Under the 10 mm steel chassis plate of a mobile robot, a stiffener is needed between the side wall of the battery tunnel and each of four corner posts, 300 a year in all. Taking the corner between plate underside and tunnel wall as datum, the post's face is 223 mm away, the tunnel wall goes down 170 mm, and the weld between plate and tunnel runs along the corner itself; steered wheels sweep past, outside the front stiffeners and inside the rear ones, and leave in common only the strip from 117 to 133 mm off the machine's centre line. The lift and arm above can put 700 N, up or down, on the post end, and the underside meets dust and wash water.

A flat plate on edge suits a 16 mm wide strip, so the rib is laser cut from 5 mm S235 and welded to plate, tunnel and post. It needs no bending and no drilling.

The depth follows the moment: 150 mm at the tunnel, tapering to 30 mm at the post. With 700 N at the post end, the highest stress lies about 51 mm in from it, where the rib is 60 mm deep: 700 × 51 / 3,000 = 12 MPa. At the tunnel, where the corner's chamfer leaves 142 mm, it is 9 MPa. The rib is there for stiffness, and the taper removes steel that would do little.

An 8 mm chamfer at the inner top corner lets the rib pass over the weld between plate and tunnel, so it seats on both faces. It is powder coated with the frame.

CAD program (build123d, mm):

```python
"""Chassis rib, drawn on its side from the corner of plate and tunnel: +X runs to the post, +Y is up in the machine, and UP is the way of the rib's thickness."""

from build123d import *

HALF_L = 440
SKIN = 2
SIDE_SEAM_Y = 185
IN_L = HALF_L - SKIN
POST = 30
SIDE_POST = 60
LUG_Y = IN_L - POST / 2
POST_Y = LUG_Y - POST  # from the machine's middle to the post's, along the machine
TUNNEL_HALF = SIDE_SEAM_Y - SIDE_POST / 2
RIB_T = 5
RIB_DEEP = 150
RIB_TIP = 30
UP = Vector(0, 0, 1)


def outline(points, plane=Plane.XY):
    """A closed outline. A third number breaks that corner: a chamfer of that size, or if negative a radius."""
    with BuildSketch(plane) as sketch:
        area = sum(a[0] * b[1] - a[1] * b[0] for a, b in zip(points, [*points[1:], points[0]]))
        Polygon(*[p[:2] for p in (points if area > 0 else points[::-1])], align=None)
        for u, v, size in [p for p in points if len(p) > 2]:
            corner = sketch.vertices().sort_by_distance((u, v, 0))[0]
            chamfer(corner, size) if size > 0 else fillet(corner, -size)
    return sketch.sketch


length = POST_Y - POST / 2 - TUNNEL_HALF
with BuildPart() as rib:
    extrude(outline([(0, 0, 8), (length, 0), (length, -RIB_TIP), (20, -RIB_DEEP), (0, -RIB_DEEP)]), RIB_T, dir=UP)

result = rib.part
```
